This link joins a robot's elbow to its wrist. From the elbow axis (x forward, y along the axis, z up), the elbow reducer seats at y = −150 (spigot 284, 20 M12 on 304) and its motor at y = 138 (spigot 114.3, four M12 on 200). Two motors (spigot 110, four M8 on 145) seat at x = −178, z = 43 and 187; their shafts run forward inside. The wrist seats at x = 816, z = 115 (spigot 196, 20 M8 on 212), and its 96 mm square motor reaches back inside to x = 440. A hose retractor stands on top, at z = 284. Beside the elbow reducer, 192 mm from the elbow axis, two tubular end-stop buffers stand back to back on the link; in a crash, a cam on the upper arm crushes one of them with 75 kN. The wrist face carries 2.75 kN and 2.06 kNm, and may sink by 0.1 mm at most. Slurry wets the outside. 100 a year.

The link must be a stiff tube with room inside and seats on five sides. At 100 a year a cored sand casting gives that in one piece.

In ductile iron with 9 mm walls, the wrist face sinks about 0.08 mm under load. Aluminium of the same shape would sink about 0.19 mm, over the limit. Bending stress between elbow and wrist stays below 10 MPa under that load. A crash into a stop puts 75 kN × 0.192 m = 14.4 kNm on the link; even if all of it reached the slimmest part of the tube, at the wrist, the stress would be about 45 MPa, and the iron yields at about 250 MPa. So stiffness decides, not strength.

Apart from the round elbow boss, the body is deepest near the elbow, about 329 mm, where the moment is largest, and tapers to a 228 mm round at the wrist. Its outer faces lean 2° for the mould. The rear wall is 24 mm thick, for the motor spigots and threads; level with the elbow axis, the round room inside thins it to 20 mm, but the screws there have bosses. A hole in the side, about 120 × 66 mm at its face, gives a hand access to the wrist motor's leads; it lies near mid-height, where bending stress is low. The seats for reducer, motors, wrist and retractor carry 4 mm of stock and are milled and bored after casting.

CAD program (CadQuery, mm):

```python
"""Forearm."""

import math
import cadquery as cq

FOREARM_Z = 115
RANGE = {"A1": (-185, 185), "A2": (-140, -5), "A3": (-120, 168), "A4": (-350, 350), "A5": (-125, 125), "A6": (-350, 350)}
STOCK = 4  # on cast faces that are machined
OVER = 2 * STOCK  # the same with its draft
LEAD_IN = 0.8
PILOT = 4  # length of a spigot
PITCH = {3: 0.5, 4: 0.7, 5: 0.8, 6: 1, 8: 1.25, 10: 1.5, 12: 1.75, 16: 2, 18: 1.5, 20: 2.5, 24: 3}
DRILL_POINTS = {"drill": 0.36, "drill-ream": 0.6}  # height over radius
R3_BODY, R3_BACK = 284, 45
R3_CASE_RING = (304, 20, 12)  # rings: pcd, count, m
R4_CASE_RING = (212, 20, 8)
MAIN_MOTOR_SPIGOT, MAIN_MOTOR_RING = 114.3, (200, 4, 12)
REAR_MOTOR_SPIGOT, REAR_MOTOR_RING = 110, (145, 4, 8)
FOREARM_REAR, FOREARM_END, FOREARM_WALL = -178, 816, 9
FOREARM_ROWS = [(FOREARM_REAR - STOCK, -36, 266, -100, 100, 6), (-70, -60, 266, -118, 118, 4.2), (60, -72, 257, -128, 128, 3), (230, -46, 243, -126, 126, 2.3), (450, -22, 237, -122, 122, 2.1), (680, -5, 233, -118, 118, 2.05),
                (FOREARM_END + STOCK, 1, 229, -114, 114, 2.05)]
ELBOW_SEAT, MOTOR_3_Y = -150, 138
RETRACTOR_PADS = (-125, 200)
RETRACTOR_PAD_Z = 284
DRUM_RIM = 228
DRUM_D, BEARING_PLATE_X, BEARING_PLATE_T = 196, 660, 60  # drum and bearing plate hold the wrist's gears, and lie inside the forearm
DRUM_X = BEARING_PLATE_X + BEARING_PLATE_T - PILOT
DRUM_PORT_Z, DRUM_PORT_ANGLES = 40, (10, -55)  # filler and drain
MODULE = 2
PINION_TEETH = 20
WHEEL_TEETH = 52
SHAFT_OFFSET = MODULE * (PINION_TEETH + WHEEL_TEETH) / 2
OVERRUN = 2  # the elbow's stops are met about so many degrees past the ends of its range, A3
ELBOW_BUFFER_D, ELBOW_BUFFER_LENGTH = 28, 60  # 75 kN over 29 mm: 2.2 kJ
BUFFER_Z = 23
ELBOW_STOP_R = 192
CAM_WIDTH = 40
LUG_HEIGHT = 40
LUG_FACE = 50
GAUGE_D = 8
GAUGE_DEPTH = 10
CONDUIT_CLAMP_SPAN = 84
WAYS = {"+X": (1, 0, 0), "-X": (-1, 0, 0), "+Y": (0, 1, 0), "-Y": (0, -1, 0), "+Z": (0, 0, 1), "-Z": (0, 0, -1)}
CENTRE = ((0, 0),)


def facing(way, x=0, y=0, z=0):
    """The plane through a point that looks along an axis."""
    return cq.Plane(origin=(x, y, z), xDir=(0, 1, 0) if "X" in way else (1, 0, 0), normal=WAYS[way])


def shifted(at, u=0, v=0, w=0):
    """A parallel plane, moved in the plane's own coordinates."""
    return cq.Plane(at.toWorldCoords((u, v, w)), at.xDir, at.zDir)


def polar(r, angle):
    return r * math.cos(math.radians(angle)), r * math.sin(math.radians(angle))


def circle(ring):
    """The holes of a bolt ring, half a step off the x axis."""
    pcd, count, _ = ring
    return [polar(pcd / 2, (k + 0.5) * 360 / count) for k in range(count)]


def corners(x, y):
    return [(x, y), (-x, y), (-x, -y), (x, -y)]


def pair(x, y=0):
    return [(x, y), (-x, -y)]


def radial(angle, r, z, at):
    """The plane that looks outward at an angle about another plane's normal."""
    side = at.rotated((0, 0, angle))
    return cq.Plane(side.toWorldCoords((r, 0, z)), side.yDir, side.xDir)


def outline(points):
    """A sketch through corners (u, v) or (u, v, radius)."""
    sketch = cq.Sketch().polygon([p[:2] for p in [*points, points[0]]])
    for u, v, radius in (p for p in points if len(p) == 3):
        sketch = sketch.reset().vertices(cq.selectors.NearestToPointSelector((u, v, 0))).fillet(radius)
    return sketch.reset()


def turned(points, at=cq.Plane.XY()):
    """Revolves a half section (r, z) about the plane's normal."""
    side = cq.Plane(at.origin, at.xDir, at.yDir * -1)
    return cq.Workplane(side).placeSketch(outline(points)).revolve(360, (0, 0, 0), (0, 1, 0))


def rods(d, z0, z1, at, spots=CENTRE):
    return cq.Workplane(shifted(at, w=z0)).pushPoints(spots).circle(d / 2).extrude(z1 - z0)


def oblong(length, width, radius):
    return cq.Sketch().rect(length, width).vertices().fillet(radius).reset()


def block(length, width, radius, z0, z1, at):
    return cq.Workplane(shifted(at, w=z0)).placeSketch(oblong(length, width, radius)).extrude(z1 - z0)


def tapering(at, *sections):
    """A straight-sided solid through oblongs (z, length, width, radius)."""
    sketches = [oblong(*size).moved(cq.Location((0, 0, z))) for z, *size in sections]
    return cq.Workplane(at).placeSketch(*sketches).loft(ruled=True)


def pad(length, width, at, depth, flare=6):
    """A cast pad with stock on its face, which widens toward the wall that it stands on."""
    return tapering(at, (STOCK + 2, 3, 3, 1), (STOCK, length, width, 16), (-depth, length + 2 * flare, width + 2 * flare, 16 + flare))


def cored(d, z0, z1, at):
    """A cored hole, with the print that stands out of the casting."""
    return turned([(0, z0), (d / 2, z0), (d / 2, STOCK - 1), (d / 2 - 0.02 * z1, z1), (0, z1 + 0.03 * d)], at)


def seat(at, d, depth):
    """A bore for a fit, with a lead-in."""
    r = d / 2
    return turned([(0, -depth), (r, -depth), (r, -LEAD_IN), (r + LEAD_IN, 0), (0, 0)], at)


def drilled(at, spots, points):
    """Copies of a turned tool at spots on a plane."""
    tool = turned(points).val()
    return cq.Workplane(obj=cq.Compound.makeCompound([tool.moved(cq.Location(shifted(at, u, v))) for u, v in spots]))


def tapped(at, spots, d, depth):
    r, core, end = d / 2, (d - PITCH[d]) / 2, -depth - 3 * PITCH[d]
    return drilled(at, spots, [(0, 0), (0, end - DRILL_POINTS["drill"] * core), (core, end), (core, -depth), (r, -depth), (r, 0)])


def ring_screws(at, ring, depth):
    return tapped(at, circle(ring), ring[2], depth)


def reamed(at, spots, d, depth):
    """Holes drilled and reamed to size in one pass."""
    r = d / 2
    return drilled(at, spots, [(0, 0), (0, -depth - DRILL_POINTS["drill-ream"] * r), (r, -depth), (r, 0)])


def oil_port(at, wall):
    return rods(18, -wall, 0, at)


def section(x, y0, y1, z0, z1, n):
    """The outline across X at x. n: 2 an ellipse, 6 nearly square. Both halves lean in from the parting by the draft."""
    y, half, mid, edges = (y0 + y1) / 2, (y1 - y0) / 2, (z0 + z1) / 2, []
    for high in (z1 - mid, z0 - mid):
        lean = math.tan(math.radians(2)) * abs(high)
        turns = [k * math.pi / 400 for k in range(401)]
        rise = [abs(math.sin(t)) ** (2 / n) if 0 < k < 400 else 0 for k, t in enumerate(turns)]
        fine = [cq.Vector(x, y + (half - lean * r) * math.copysign(abs(math.cos(t)) ** (2 / n), math.cos(t)), mid + high * r) for t, r in zip(turns, rise)]
        run = [0]
        for a, b in zip(fine, fine[1:]):
            run.append(run[-1] + (b - a).Length)
        points = [fine[0]]
        for k in range(1, 12):
            s = run[-1] * k / 12
            i = max(j for j, length in enumerate(run) if length <= s)
            points.append(fine[i] + (fine[i + 1] - fine[i]) * ((s - run[i]) / (run[i + 1] - run[i])))
        points.append(fine[-1])
        ways = [cq.Vector(0, -lean, way * high).normalized() * (run[-1] / 12) for way in (1, -1)]
        edges.append(cq.Edge.makeSpline(points, tangents=ways, parameters=[float(k) for k in range(13)], scale=False))
    return cq.Wire.assembleEdges(edges)


def even(rows, count=24):
    """Rows at even steps, on curves that pass through the given ones and never overshoot them."""
    steps = [b[0] - a[0] for a, b in zip(rows, rows[1:])]
    rates = [[(v - u) / h for u, v in zip(a, b)] for a, b, h in zip(rows, rows[1:], steps)]
    slopes = [rates[0], *([2 * p * q / (p + q) if p * q > 0 else 0 for p, q in zip(a, b)] for a, b in zip(rates, rates[1:])), rates[-1]]
    out = []
    for i in range(count):
        s, k = i * sum(steps) / (count - 1), 0
        while k < len(steps) - 1 and s > steps[k]:
            s, k = s - steps[k], k + 1
        t, h = s / steps[k], steps[k]
        out.append([(1 + 2 * t) * (1 - t) ** 2 * a + t * (1 - t) ** 2 * h * p + t * t * (3 - 2 * t) * b + t * t * (t - 1) * h * q for a, b, p, q in zip(rows[k], rows[k + 1], slopes[k], slopes[k + 1])])
    return out


def body(rows, wall=0):
    """A smooth solid along X through rows; with a wall, the room inside it."""
    wires = [section(x, y0 + wall, y1 - wall, z0 + wall, z1 - wall, n) for x, y0, y1, z0, z1, n in even(rows)]
    return cq.Workplane(obj=cq.Solid.makeLoft(wires).moved(cq.Location(cq.Plane.named("XZ"))))


def end_stops(at, angles):
    """The plane and the side of each stop."""
    u, v = ELBOW_STOP_R - ELBOW_BUFFER_D / 2, ELBOW_BUFFER_LENGTH - LUG_FACE
    touch = math.degrees(math.atan2(v, u) + math.asin(CAM_WIDTH / 2 / math.hypot(u, v)))  # the cam meets the tube's rim so much sooner
    return [(at.rotated((0, 0, angle + side * round(OVERRUN + touch))), side) for angle, side in zip(sorted(angles), (-1, 1))]


def buffer_seat(at, side):
    return cq.Plane(at.toWorldCoords((ELBOW_STOP_R, side * LUG_FACE, BUFFER_Z)), at.xDir, at.yDir * -side)


def twin_lug(stops, root):
    """One cast abutment between two buffers that stand back to back."""
    first, last = stops
    base = first[0]

    def corner(stop, u, *radius):
        at, side = stop
        p = base.toLocalCoords(at.toWorldCoords((ELBOW_STOP_R + u, side * (LUG_FACE - STOCK), 0)))
        return (p.x, p.y, *radius)

    def half(inner, amount, draft):
        sketch = outline([corner(last, inner), corner(last, 22, 6), corner(first, 22, 6), corner(first, inner)])
        return cq.Workplane(base).placeSketch(sketch).extrude(amount, taper=draft)

    return half(-18, LUG_HEIGHT, 1).union(half(-56, -root, -1))


A3_SEAT = facing("-Y", 0, ELBOW_SEAT)
MOTOR_3_SEAT = facing("+Y", 0, MOTOR_3_Y)
REAR_FACE = facing("-X", FOREARM_REAR, 0, FOREARM_Z)
REAR_SEATS = {"A4": facing("-X", FOREARM_REAR, 0, FOREARM_Z + SHAFT_OFFSET), "A5": facing("-X", FOREARM_REAR, 0, FOREARM_Z - SHAFT_OFFSET)}
WRIST_FACE = facing("+X", FOREARM_END, 0, FOREARM_Z)
RIM_DOWEL = [(-R4_CASE_RING[0] / 2, 0)]
WRIST_PORTS = [radial(angle, r, DRUM_X + DRUM_PORT_Z - FOREARM_END, WRIST_FACE) for angle, r in zip(DRUM_PORT_ANGLES, (118, 119))]  # the drum's plugs are reached through these
ELBOW_STOPS = end_stops(A3_SEAT, [180 + end for end in RANGE["A3"]])
RETRACTOR_SEATS = [facing("+Z", x, 0, RETRACTOR_PAD_Z) for x in RETRACTOR_PADS]
RETRACTOR_SCREWS = pair(0, 30)
FOREARM_HOLE = facing("+Y", 300, 134, 100)
HAND_HOLE = (124, 70)
HAND_COVER = (156, 100)
HAND_SCREWS = corners(66, 38)
A3_PORTS = [facing("-Z", 0, ELBOW_SEAT + 36, -168), facing("-X", -168, ELBOW_SEAT + 36)]
FOREARM_EARTH = facing("+Y", 0, MOTOR_3_Y, -106)
BELLY_PAD, REAR_PAD = FOREARM_PADS = [cq.Plane((250, -55, -44), (0, *polar(1, 155)), (0, *polar(1, 155 + 90))), facing("+Y", -40, 128, 188)]  # the first stays as cast

# the casting's outside
skin = (
    body(FOREARM_ROWS)
    .union(turned([(0, ELBOW_SEAT - STOCK), (166, ELBOW_SEAT - STOCK), (171, 0), (168, 50, 60), (124, 112), (121, MOTOR_3_Y + STOCK), (0, MOTOR_3_Y + STOCK)], facing("+Y")))
    .union(twin_lug(ELBOW_STOPS, 70))
    .union(pad(*HAND_COVER, FOREARM_HOLE, 30, 3))
)
for at in RETRACTOR_SEATS:
    skin = skin.union(pad(44, 96, at, 62))
skin = skin.union(pad(38, 106, REAR_PAD, 100, 4)).union(tapering(BELLY_PAD, (0, 38, 112, 8), (-26, 66, 136, 20)))

# the room inside it
room = (
    body(FOREARM_ROWS, FOREARM_WALL)
    .intersect(turned([(0, FOREARM_REAR + 24 - FOREARM_END), (300, FOREARM_REAR + 24 - FOREARM_END), (300, -200), (92, -28), (0, -28)], WRIST_FACE))
    .union(turned([(0, -90), (158, -90), (157, 46, 55), (112, 106), (0, 106)], facing("+Y")))
    .cut(rods(330, -R3_BACK - 21, 0, A3_SEAT))
    .cut(rods(232, -33, 0, MOTOR_3_SEAT))
)
for at in FOREARM_PADS + RETRACTOR_SEATS:
    room = room.cut(block(32, 102, 12, -33, 0, at))
room = (
    room.cut(block(*HAND_COVER, 16, -18, 0, FOREARM_HOLE))
    .cut(rods(20, -26, 0, REAR_SEATS["A5"], circle(REAR_MOTOR_RING)))
    .union(cored(104, -40, 40, MOTOR_3_SEAT))
    .union(cored(DRUM_D - 2 * STOCK, -60, 70, WRIST_FACE))
)
for at in REAR_SEATS.values():
    room = room.union(cored(102, -40, 60, at))
room = room.union(cq.Workplane(shifted(FOREARM_HOLE, w=-50)).slot2D(*HAND_HOLE).extrude(90, taper=2))  # hand hole, and the way for the leads of the wrist motor
r = R3_BODY / 2
room = room.union(turned([(0, -R3_BACK - 5), (r + 3, -R3_BACK - 5, 4), (r + 3, -20), (r - STOCK, -20), (r - STOCK - 1, 40), (0, 40)], A3_SEAT))

forearm = skin.cut(room)

# elbow: A3 case, seal seat and input shaft
forearm = (
    forearm.cut(rods(346, 0, OVER, A3_SEAT))
    .cut(seat(A3_SEAT, R3_BODY, 22))
    .cut(ring_screws(A3_SEAT, R3_CASE_RING, 23))
    .cut(seat(shifted(A3_SEAT, w=-R3_BACK - 5), 56, 9))
    .cut(rods(50, -8, 0, shifted(A3_SEAT, w=-R3_BACK - 14)))
)

# buffer faces and screws
for at, side in ELBOW_STOPS:
    face = shifted(at, ELBOW_STOP_R, side * (LUG_FACE - 9), 6)
    forearm = forearm.cut(cq.Workplane(face).slot2D(66, 18).extrude(LUG_HEIGHT - 6 + 1))
for at, side in ELBOW_STOPS:
    forearm = forearm.cut(tapped(buffer_seat(at, side), CENTRE, 8, 18))

# motor 3
forearm = (
    forearm.cut(rods(256, 0, OVER, MOTOR_3_SEAT))
    .cut(seat(MOTOR_3_SEAT, MAIN_MOTOR_SPIGOT, 34))
    .cut(ring_screws(MOTOR_3_SEAT, MAIN_MOTOR_RING, 20))
)

# hand hole
forearm = forearm.cut(block(HAND_COVER[0] + 20, HAND_COVER[1] + 20, 11, 0, OVER, FOREARM_HOLE)).cut(tapped(FOREARM_HOLE, HAND_SCREWS, 5, 9))

# oil ports and earth screw
for at in A3_PORTS:
    forearm = forearm.cut(oil_port(at, 26))
forearm = forearm.cut(tapped(FOREARM_EARTH, CENTRE, 6, 12))

# Each joint has a hardened bush on both its links. At the mastering angle they stand side by side, and a two-pin gauge enters both.
forearm = forearm.cut(reamed(facing("+Z", 0, ELBOW_SEAT + 10, 166.5 + 1), CENTRE, GAUGE_D, GAUGE_DEPTH))

# rear motors
forearm = forearm.cut(block(230, 340, 11, 0, OVER, REAR_FACE))
for at in REAR_SEATS.values():
    forearm = forearm.cut(seat(at, REAR_MOTOR_SPIGOT, 26)).cut(ring_screws(at, REAR_MOTOR_RING, 15))

# wrist
forearm = (
    forearm.cut(rods(DRUM_RIM + 20, 0, OVER, WRIST_FACE))
    .cut(seat(WRIST_FACE, DRUM_D, 36))
    .cut(ring_screws(WRIST_FACE, R4_CASE_RING, 19))
    .cut(reamed(WRIST_FACE, RIM_DOWEL, 8, 12))
)
for at in WRIST_PORTS:
    forearm = forearm.cut(oil_port(at, 14))

# retractor pads
for at in RETRACTOR_SEATS:
    forearm = forearm.cut(block(70, 110, 11, 0, OVER, at)).cut(tapped(at, RETRACTOR_SCREWS, 10, 20))

# clamp pads
forearm = forearm.cut(block(52, 122, 11, 0, OVER, REAR_PAD))
for at in FOREARM_PADS:
    forearm = forearm.cut(tapped(at, pair(0, CONDUIT_CLAMP_SPAN / 2), 8, 15))

result = forearm
```
